This link turns on a robot's left shoulder and carries the servo that lifts the arm sideways. Datum: shoulder axis and the hub's outer face, arm hanging; mm.

- Hub: 32 across, three M3 screws on a 22 circle. Its shaft's end screw, with a 12 washer, goes in from outside.
- Servo: 28.5 × 46.5 × 34, hanging. Its axis runs fore and aft, 16 below and 32 outward; front face 41 forward, output to the rear. Four M2.5 threads in its inner side, 20 and 44 below, 52 and 64 forward.
- Arm root: 17 to 38.5 forward, with a 4 × 9 × 4 bearing behind it.
- Fixed dogs above and below the axis: 30° wide, radius 22 to 30.5, from 33 to 21 inward. Stop 5° beyond 20° back and 100° forward.
- Felt ring, 70 across, 30.5 inward; shell hole 81.
- Servo plug, 9.5 × 3.8, arrives at radius 27.5, straight ahead of the axis.
- Body side: 15 inward, sloping out 13° below. Leave 14 for fingers.

Torque 2.5 N m; 50 yearly.

A shoulder boss, an offset arm, a servo box and a hidden way for the lead would be several pieces if milled. Powder printing makes them as one in PA12, with no mould to pay for.

The boss is 74 mm across and leaves 3.5 mm all round in the shell's hole. Its rim laps only the outer 0.5 mm of the felt, for low drag. A 13 mm eye lets the end screw and its washer through.

A dog inside the boss is 20° wide. Between the fixed dogs that leaves 180 − 30 − 20 = 130°, which is the 120° of travel and 5° at each end. At 2.5 N m it takes about 96 N at 26 mm.

The crank to the box is 10 mm thick, and its inner face slopes away by 10° to keep the finger room. The lead's way is 12 × 6 mm, so the plug passes. The box has walls of about 3 mm. The small bearing's seat is reamed to 9.03 mm against a 1 mm lip.

The model, in build123d:

```python
"""Left shoulder link, built as the right one and mirrored. x points down the arm, and z outward from the robot's middle: the hub's outer face lies at z = 162. Forward is y before the mirroring and -y after it."""

import math
from functools import cache
from build123d import *

SERVO_W = 28.5
SERVO_H = 34
SERVO_NOSE = 11.25
SERVO_SIDE = [(x, z) for x in (4, 28) for z in (-11, -23)]
PITCH_RANGE = (-20, 100)
DOG_R = (22, 30.5)
DOG_HALF = 10
LEAD_R, LEAD_WAY = 27.5, (12, 6)  # the lift servo's lead; its way passes the plug, 9.5 x 3.8
BOSS_D = 74
BOSS_Z = (131, 177)
BOSS_EDGE = 11
BOSS_WALL = 2.5
BOSS_EYE = 13
ARM_HUB_Z, ARM_HUB, ARM_HUB_PCD = 162, (32, 13), 22  # its outer face
LIFT_X, LIFT_Y, LIFT_Z = 16, 41, 194  # axis, and the servo's face
BOX_X = (1, 69)
BOX_Y = (38, 78)
BOX_WALL = 2.75
LEAD_Z, LEAD_HEADING, LEAD_GROOVE, LUG_Y = 171.5, 76, (45, 5, 3.6), (10, 16)  # the lead's groove under the servo: its y, width and depth
CRANK_T, CRANK_TIP, CRANK_RELIEF = 10, (52, 48, 9), (11, 10)  # from this x the crank's inner face slopes away from the body at this angle
UP, DOWN = (Align.CENTER, Align.CENTER, Align.MIN), (Align.CENTER, Align.CENTER, Align.MAX)
IDLER_SEAT, IDLER_LIP = 9.03, 1  # reamed for a bonded 684 bearing


def spot(point, z=(0, 0, 1), x=None):
    """A place: its origin, the way its z points, and the way its x points."""
    return Location(Plane(origin=point, z_dir=z, x_dir=x))


def polar(d, count, start=0):
    return [(d / 2 * math.cos(a), d / 2 * math.sin(a)) for a in (math.radians(start + k * 360 / count) for k in range(count))]


FLIP = Rot(180, 0, 0)
LIFT = spot((LIFT_X, LIFT_Y, LIFT_Z), (0, -1, 0), (1, 0, 0))


def bore(d, depth):
    Cylinder(d / 2, depth, align=DOWN, mode=Mode.SUBTRACT)


def block(x, y, z, mode=Mode.ADD):
    """A box between two x, two y and two z."""
    with Locations((sum(x) / 2, sum(y) / 2, sum(z) / 2)):
        Box(abs(x[1] - x[0]), abs(y[1] - y[0]), abs(z[1] - z[0]), mode=mode)


def outline(points, plane=Plane.XZ):
    """A closed sketch through the points; a third number rounds that corner."""
    with BuildSketch(plane) as sketch:
        with BuildLine():
            Polyline(*[p[:2] for p in points], close=True)
        make_face()
        for x, y, r in (p for p in points if len(p) == 3):
            fillet(sketch.vertices().sort_by_distance((x, y, 0))[0], r)
    return sketch.sketch


def sector(radii, heights, middle, half):
    """A part of a ring about Z, so many degrees to each side of middle."""
    revolve(outline([(radii[0], heights[0]), (radii[1], heights[0]), (radii[1], heights[1]), (radii[0], heights[1])]).rotate(Axis.Z, middle - half), Axis.Z, 2 * half)


def idler_seat(thickness):
    bore(IDLER_SEAT, thickness - IDLER_LIP)
    bore(IDLER_SEAT - 1.4, thickness)


HUB_HOLES = polar(ARM_HUB_PCD, 3, 60)
LID_Z = LIFT_Z + SERVO_W / 2


@cache
def make_right_link():
    """The round boss, the crank ahead of it and the box for the lift servo, in one piece. The crank thins toward its tip, and so keeps a finger's width from the widening body."""
    r, (inner, outer), hub = BOSS_D / 2, BOSS_Z, ARM_HUB_Z
    (wide, high), (lane, groove, deep), floor = LEAD_WAY, LEAD_GROOVE, LIFT_Z - SERVO_W / 2
    with BuildPart() as crank:
        with BuildSketch(Plane.XY.offset(outer - 1)):
            with BuildLine():
                CenterArc((0, 0), r - 7, 0, 360)
                CenterArc((BOX_X[0] + 9, BOX_Y[1] - 10), 8, 0, 360)
                CenterArc(CRANK_TIP[:2], CRANK_TIP[2], 0, 360)
            make_hull()
        extrude(amount=-CRANK_T)
        split(bisect_by=Plane(Pos(CRANK_RELIEF[0], 0, outer - 1 - CRANK_T) * Rot(0, -CRANK_RELIEF[1], 0)), keep=Keep.TOP)
    with BuildPart() as link:
        revolve(outline([(r - BOSS_WALL, inner), (r, inner), (r, outer, BOSS_EDGE), (0, outer), (0, outer - 4), (r - BOSS_WALL, outer - 4, BOSS_EDGE - 3)]), Axis.Z)
        add(crank.part)
        with Locations((0, 0, hub - 2)):  # pad that centres the hub, and the dog
            Cylinder(ARM_HUB[0] / 2 + 3, outer + 1 - hub, align=UP)
            Cylinder(ARM_HUB[0] / 2 + 0.15, 2, align=UP, mode=Mode.SUBTRACT)
        sector((DOG_R[0], r - 1), (inner + 0.5, outer - 9), -90 - sum(PITCH_RANGE) / 2, DOG_HALF)
        extrude(outline([(BOX_X[0], outer - 1, 3), (BOX_X[1], outer - 1, 3), (BOX_X[1], LID_Z), (BOX_X[0] + 2, LID_Z), (BOX_X[0], LID_Z - 3)], Plane.XZ.offset(-BOX_Y[0])), BOX_Y[0] - BOX_Y[1])
        fillet(link.edges().filter_by(Axis.Z).filter_by_position(Axis.Y, BOX_Y[1] - 0.1, BOX_Y[1] + 0.1).group_by(Axis.X)[-1], 3)
        extrude(outline([(LIFT_X - 8, outer - 2), (LIFT_X + 12, outer - 2), (LIFT_X + 7.5, LIFT_Z + 7.5, 7), (LIFT_X - 7.5, LIFT_Z + 7.5, 7)], Plane.XZ.offset(-LUG_Y[0])), LUG_Y[0] - LUG_Y[1])
        block((LIFT_X - SERVO_NOSE - 0.3, BOX_X[1] - BOX_WALL), (LIFT_Y - 0.3, LIFT_Y + SERVO_H + 0.3), (LIFT_Z - SERVO_W / 2, LID_Z), Mode.SUBTRACT)
        block((LIFT_X - 11, LIFT_X + 11), (BOX_Y[0], LIFT_Y), (LIFT_Z - 11, LID_Z), Mode.SUBTRACT)
        with Locations([LIFT * spot((x, -SERVO_W / 2, z), (0, 1, 0)) for x, z in SERVO_SIDE]):
            bore(2.8, 4)
            with Locations((0, 0, -3)):
                bore(5.4, 14)
        with Locations((0, 0, outer)):
            bore(BOSS_EYE, outer - hub)
        with Locations(Rot(0, 0, LEAD_HEADING)):  # the lead's way from the boss into the box
            block((LEAD_R - 7, LEAD_R + 5), (-wide / 2, wide / 2), (hub, LEAD_Z), Mode.SUBTRACT)
            block((LEAD_R - 7, lane + 5), (-wide / 2, wide / 2), (LEAD_Z - high / 2, LEAD_Z + high / 2), Mode.SUBTRACT)
            block((lane - 2, lane + 5), (-wide / 2, wide / 2), (LEAD_Z, floor), Mode.SUBTRACT)
        ramp = [(LIFT_X - 4, LEAD_Z - 2), (LIFT_X + 4, LEAD_Z - 2), (LIFT_X + 20, floor - deep), (CRANK_TIP[0] + 4, floor - deep), (CRANK_TIP[0] + 10, floor), (LIFT_X - 4, floor)]
        extrude(outline(ramp, Plane.XZ.offset(-lane)), groove / 2, both=True, mode=Mode.SUBTRACT)
        with Locations([Pos(x, y, hub) * FLIP for x, y in HUB_HOLES]):
            bore(4, 8)
        with Locations(spot((LIFT_X, LUG_Y[0], LIFT_Z), (0, -1, 0))):
            idler_seat(LUG_Y[1] - LUG_Y[0])
    return link.part


piece = make_right_link()

with BuildPart() as left:
    add(piece.mirror(Plane.XZ))

result = left.part
```
